This is the neutral contact of an endlessly turning cord swivel in a hair straightener. Positions are in mm along the cord's axis from the hinge.

A spring contact presses with 1.5 N at 30.2 on a round surface 7 across, which must be smooth all the way round. A live pin, 2.5 across, runs through the centre. A plastic rotor is moulded between the two and holds your part. From 32 to 42.5 the rotor is 9 to 11 across and covers it; from 42.5 to 46.5 only a core 6 across remains.

The neutral wire, 0.75 mm² stranded, has to be soldered on in the open, behind 42.5 and before 46.5, on one side only, since the live wire is joined just behind. A soft guard then seals both joints.

It carries up to 1.1 A. The yearly need is 100,000.

A ring with a separate solder tag would need a joint under the plastic. A single slanted saw cut through a tube gives both in one piece.

I use brass tube, 7 mm outside with a 0.5 mm wall, nickel plated. The front is cut square at 29 mm, so the spring contact has a full ring to run on. The rear is cut 60° off square: one side ends at 33.9 mm, buried in the rotor, and the other runs on to 46.1 mm.

So a tongue 3.6 mm long stands out behind the rotor, lying on its 6 mm core. The wire is wrapped and soldered there, on one side only. The slanted edge also keys the band in the plastic, so it cannot turn.

The 6 mm bore leaves 1.75 mm of plastic round the live pin.

CAD program (CadQuery, mm):

```python
"""Contact band. A tube, cut on the slant: the neutral core is wrapped and soldered round the tongue that this leaves."""

from math import radians, tan
import cadquery as cq

BAND_D, BAND_T, BAND_FRONT, BAND_L, SCARF = 7, 0.5, 29, 11, 60  # the length is on the axis of the slanted end

band = (
    cq.Workplane("YZ")
    .workplane(offset=BAND_FRONT)
    .circle(BAND_D / 2)
    .circle(BAND_D / 2 - BAND_T)
    .extrude(2 * BAND_L)
)

# everything beyond the slanted end
scarf_x = BAND_FRONT + BAND_L
scarf_run = BAND_D * tan(radians(SCARF))
offcut = (
    cq.Workplane("XY")
    .polyline([
        (scarf_x - scarf_run, -BAND_D),
        (scarf_x + scarf_run, -BAND_D),
        (scarf_x + scarf_run, BAND_D),
    ])
    .close()
    .extrude(BAND_D, both=True)
)

result = band.cut(offcut)
```
